Wanted: the pinion that turns a robot's forearm. A strain wave reducer drives it with up to 34 N m, at about 55 rpm, in both directions.

Along its axis, from the front face of the front bearing:
- Two bearings, 30 x 47 x 9 mm, at 0 to 9 and 15 to 24 mm.
- The reducer's cup lies against the rear, at 24 mm. It has a 10 mm bore and six holes for M5 on a 19 mm circle.
- A bearing keeper with a 41 mm bore fills −5 to 0 mm.
- The wheel has 40 teeth, module 2, 20°, at a centre distance of 70 mm. Its teeth lie at −24 to −6 mm, in two halves of 9 mm that springs press against opposite flanks with 23 N m.
- A wall stands at −26 mm; round the teeth there is a 35 mm radius.

Greased. 300 a year.

The centre distance settles the teeth: 2 x 70 / 2 − 40 = 30, with a tip diameter of 64 mm.

Only one 9 mm half of the wheel drives at a time, and the springs add to its load. That is 34 N m / 30 mm + 23 N m / 40 mm = 1.7 kN, and 1,700 / (9 x 2 x 0.36) = 262 MPa at the root. So I take 42CrMo4, turned, hobbed and hardened, with teeth 18 mm wide to cover both halves.

Shaft and gear are one solid piece. Behind the teeth a 35 mm shoulder passes through the keeper and seats the front bearing. A ground 30 mm journal, 24 mm long, carries both bearings and ends flush with the rear one.

There a 9.98 mm pilot centres the cup, and six M5 threads, 10 mm deep, hold it by friction: 6 x 7 kN x 0.15 x 9.5 mm = 60 N m, against 34 needed.

The model, in CadQuery:

```python
"""Roll pinion. Z points to the rear, and the front face of the front bearing lies at z = 14."""

from math import acos, cos, degrees, pi, radians, sin, tan
import cadquery as cq

EDGE = 0.5                  # lead-in on turned edges
SLIP = 0.04                 # half of this is the play of the cup's pilot, taken off the spigot
PITCH = {3: 0.5, 4: 0.7, 5: 0.8, 6: 1.0, 8: 1.25, 10: 1.5, 12: 1.75}


def polar(radius, angle):
    return radius * cos(radians(angle)), radius * sin(radians(angle))


def circle_of(diameter, count, start=0):
    return [polar(diameter / 2, start + 360 * k / count) for k in range(count)]


def tapped(size, depth):
    """The metal that a blind thread takes away, downwards from the origin."""
    r = size / 2
    core, floor = r - PITCH[size] / 2, -(depth + 2 * PITCH[size])
    profile = [(0, 0), (r, 0), (r, -depth), (core, -depth), (core, floor), (0, floor - core * tan(radians(20)))]
    return cq.Workplane("XZ").polyline(profile).close().revolve(360, (0, 0), (0, 1))


CASE_X = 12
MODULE = 2
PINION_TEETH = 30
BACKLASH = 0.1
ROLL_CUP_BOLTS = circle_of(19, 6)
ROLL_CUP_PILOT = 10


def tooth_flank(teeth, module, backlash):
    """(radius, half the tooth's angle in degrees) from root to tip, for a pressure angle of 20 degrees."""
    pitch = teeth * module / 2
    base, root, tip = pitch * cos(radians(20)), pitch - 1.25 * module, pitch + module

    def half(r):
        lean = acos(min(base / r, 1))
        return degrees((pi * module / 2 - backlash) / (2 * pitch) + tan(radians(20)) - radians(20) - tan(lean) + lean)

    start = max(base, root)
    return [(r, half(r)) for r in ([root] if root < base else []) + [start, start + 0.4 * (tip - start), tip]]


def spur_outline(plane, teeth):
    root, start, middle, tip = tooth_flank(teeth, MODULE, BACKLASH)
    for k in range(teeth):
        turn = 360 * k / teeth
        rising = [polar(r, turn - a) for r, a in (root, start, middle, tip)]
        falling = [polar(r, turn + a) for r, a in (tip, middle, start, root)]
        plane = plane.moveTo(*rising[0]) if k == 0 else plane.lineTo(*rising[0])
        plane = (
            plane.lineTo(*rising[1])
            .threePointArc(rising[2], rising[3])
            .lineTo(*falling[0])
            .threePointArc(falling[1], falling[2])
            .lineTo(*falling[3])
        )
    return plane.close()


GEAR_X = -10
GEAR_W = 18

# The lead-in cones run on past the tooth tips
blank = (
    cq.Workplane("XY", origin=(0, 0, GEAR_X))
    .circle(MODULE * (PINION_TEETH + 2) / 2 + 1)
    .extrude(GEAR_W)
    .edges("%CIRCLE")
    .chamfer(EDGE + 1)
)

gear = (
    spur_outline(cq.Workplane("XY", origin=(0, 0, GEAR_X)), PINION_TEETH)
    .extrude(GEAR_W)
    .intersect(blank)
)

# Shoulder, bearing seat and spigot
for diameter, z0, z1 in [
    (35, GEAR_X + GEAR_W, CASE_X + 2),
    (30, CASE_X + 2, CASE_X + 26),
    (ROLL_CUP_PILOT - SLIP / 2, CASE_X + 26, CASE_X + 30),
]:
    step = (
        cq.Workplane("XY", origin=(0, 0, z0))
        .circle(diameter / 2)
        .extrude(z1 - z0)
        .faces(">Z")
        .edges()
        .chamfer(EDGE)
    )
    gear = gear.union(step)

# Cup screws
screw = tapped(5, 10)
for x, y in ROLL_CUP_BOLTS:
    gear = gear.cut(screw.translate((x, y, CASE_X + 26)))

result = gear
```
